A small motor swings the thumb of a hand prosthesis through 60°. Its worm rides in the thumb's housing and climbs round this fixed toothed part.
- Seat: a hexagonal aluminium stub, 8.02 mm across flats, with a 0.5 mm fillet at its shoulder. The part may not turn on it.
- Worm: hardened steel, one start, right-handed, module 0.8, pitch diameter 9.6 mm, axis 20.15 mm from the stub's. Ratio 38:1.
- The housing's slot is 5.3 mm wide and 17 mm deep from the stub's axis toward the worm.
- A 3 mm pin in the housing, 9.5 mm from the axis on the worm's side, must end the swing 37° anticlockwise and 23° clockwise from the datum line, seen from the side of the stub's shoulder. That line runs from the axis through a corner of the stub's hexagon.
- Key pinch loads the teeth with 3.6 N m at rest; the motor moves only the free thumb.
- Greased for life, 300 a year.

Phosphor bronze slides well against a hardened worm. Only a 60° swing is needed, so this is a sector and not a full wheel: the toothed arc spans 95°, which keeps the worm fully in mesh at both ends.

With 38 teeth to the full circle the pitch radius is 15.25 mm, so 3.6 N m put 3,600 / 15.25 = 236 N on the teeth. Straight teeth would touch the worm at a point. These are throated with a 5 mm radius and hobbed, so they wrap round it and bear along a line.

The sector is 5 mm thick and reaches 16.7 mm, inside the slot on every side. A curved slot, 3.2 mm wide, lets the 3 mm pin travel and stops it at both ends, so the stop needs no further piece.

The hexagon is broached for a press fit. A 0.5 mm chamfer on one side clears the stub's fillet and leads the part on.

CAD program (FreeCAD, mm):

```python
"""Worm segment. Throated: its teeth wrap round the worm and bear along a line, with 340 MPa at the 3.6 N m of a key pinch."""

import math
import FreeCAD as App
import Part
from FreeCAD import Vector

PLAY = 0.05
Z_AXIS = Vector(0, 0, 1)


def polar(r, angle):
    return Vector(r * math.cos(math.radians(angle)), r * math.sin(math.radians(angle)), 0)


OPPOSITION = 23
SWING_RANGE = (OPPOSITION - 60, OPPOSITION)  # in opposition the grip presses the thumb against its stop pin, not against the worm
STOP_R, STOP_PIN, STOP_SLOT = 9.5, 3, 3.2
STUB_HEX = 8
STEP_FILLET = 0.5
WORM_MODULE = 0.8
WHEEL_TEETH = 38
WHEEL_W = 5
THROAT_R = 5
WORM_D = 9.6
BACKLASH = 0.03
LEAD_ANGLE = math.degrees(math.asin(WORM_MODULE / WORM_D))
WORM_LEAD = math.pi * WORM_MODULE / math.cos(math.radians(LEAD_ANGLE))
WHEEL_D, HOB_R = WHEEL_TEETH * WORM_LEAD / math.pi, WORM_D / 2 + 1.25 * WORM_MODULE
SEGMENT_ENDS = (-38, 57)
SEGMENT_EDGE = [
    (polar(30, SEGMENT_ENDS[1]), 0), (polar(13.5, SEGMENT_ENDS[1]), 1), (Vector(-6.6, 5, 0), 6), (Vector(-6.6, -6, 0), 6),
    (polar(13.5, SEGMENT_ENDS[0]), 1), (polar(30, SEGMENT_ENDS[0]), 0)
]


def outline(corners):
    """A polygon; a corner's second item is its radius."""
    bends, edges = [], []
    for (before, _), (at, r), (after, _) in zip(corners[-1:] + corners[:-1], corners, corners[1:] + corners[:1]):
        back, on = (before - at).normalize(), (after - at).normalize()
        half = back.getAngle(on) / 2
        middle = at + (back + on).normalize() * (r / math.sin(half) - r)
        bends.append((r, at + back * (r / math.tan(half)), middle, at + on * (r / math.tan(half))))
    for (r, start, middle, end), following in zip(bends, bends[1:] + bends[:1]):
        if r:
            edges.append(Part.Arc(start, middle, end).toShape())
        edges.append(Part.LineSegment(end, following[1]).toShape())
    return Part.Face(Part.Wire(edges))


def slab(face, start, end):
    """Extrudes a flat shape between two heights."""
    return face.translated(Vector(0, 0, start)).extrude(Vector(0, 0, end - start))


def hexagon(across):
    corners = [polar(across / math.sqrt(3), 60 * k) for k in range(6)]
    return Part.Face(Part.makePolygon(corners + corners[:1]))


def stop_slot():
    """The stop pin's way; the motor's encoder counts from its end."""
    spare = math.degrees((STOP_SLOT - STOP_PIN) / 2 / STOP_R)
    low, high = -(SWING_RANGE[1] - spare), -(SWING_RANGE[0] + spare)
    middle = (low + high) / 2
    inner, outer = STOP_R - STOP_SLOT / 2, STOP_R + STOP_SLOT / 2
    return Part.Face(Part.Wire([
        Part.Arc(polar(outer, low), polar(outer, middle), polar(outer, high)).toShape(),
        Part.Arc(polar(outer, high), polar(STOP_R, high) + polar(STOP_SLOT / 2, high + 90), polar(inner, high)).toShape(),
        Part.Arc(polar(inner, high), polar(inner, middle), polar(inner, low)).toShape(),
        Part.Arc(polar(inner, low), polar(STOP_R, low) + polar(STOP_SLOT / 2, low - 90), polar(outer, low)).toShape(),
    ]))


def spline(points):
    curve = Part.BSplineCurve()
    curve.interpolate(points)
    return curve.toShape()


def worm_gap(z):
    """The tooth gap on +X at that height, as a hob of the worm's size leaves it when it is fed straight in."""
    r, slope, screw = WHEEL_D / 2, math.tan(math.radians(20)), WORM_LEAD / 2 / math.pi
    flanks = []
    for side in (-1, 1):
        flank = []
        for k in range(5):
            reach = HOB_R - 0.6 * k * WORM_MODULE  # from the hob's axis
            deep = math.sqrt(reach**2 - z**2)
            x = r + WORM_D / 2 - deep
            y = side * (WORM_LEAD / 4 + BACKLASH / 2 - (reach - WORM_D / 2) * slope) + screw * math.asin(z / reach)
            touch = (r - x) / (side * slope * deep / reach + screw * z / reach**2)  # there the flank's normal meets the pitch point
            turn = App.Rotation(Z_AXIS, math.degrees((y - touch) / r))
            flank.append(turn.multVec(Vector(x, touch, z)))
        flanks.append(flank)
    mouth = Part.makePolygon([flanks[0][-1], *(flank[-1] + Vector(2, 0, 0) for flank in flanks), flanks[1][-1]])
    deepest = Vector(r + WORM_D / 2 - math.sqrt(HOB_R**2 - z**2), screw * math.asin(z / HOB_R), z)
    root = Part.Arc(flanks[1][0], deepest, flanks[0][0]).toShape()
    return Part.Wire([spline(flanks[0]), *mouth.Edges, spline(flanks[1][::-1]), root])


def segment_blank():
    tip = WHEEL_D / 2 + WORM_MODULE
    blank = slab(outline(SEGMENT_EDGE), -WHEEL_W / 2, WHEEL_W / 2)
    rim = Part.makeCylinder(tip + 1, 2 * WHEEL_W, Vector(0, 0, -WHEEL_W)).rotated(Vector(0, 0, 0), Z_AXIS, 180)
    return blank.common(rim).cut(slab(stop_slot(), -WHEEL_W, WHEEL_W))


pitch = 360 / WHEEL_TEETH
gap = Part.makeLoft([worm_gap(k * (WHEEL_W / 4 + PLAY)) for k in range(-2, 3)], True, False, False, 8)
throat = Part.makeTorus(WHEEL_D / 2 + WORM_MODULE + THROAT_R, THROAT_R).rotated(Vector(0, 0, 0), Z_AXIS, 180)
segment = segment_blank().cut(throat)
for k in range(round(SEGMENT_ENDS[0] / pitch), round(SEGMENT_ENDS[1] / pitch) + 1):
    segment = segment.cut(gap.rotated(Vector(0, 0, 0), Z_AXIS, k * pitch))
segment = segment.cut(slab(hexagon(STUB_HEX), -WHEEL_W, WHEEL_W))
hex_rim = [
    e for e in segment.Edges
    if e.CenterOfMass.z > WHEEL_W / 2 - 0.01 and math.hypot(e.CenterOfMass.x, e.CenterOfMass.y) < STUB_HEX / 2 + 0.1
]

result = segment.makeChamfer(STEP_FILLET, hex_rim)
Part.show(result)
```
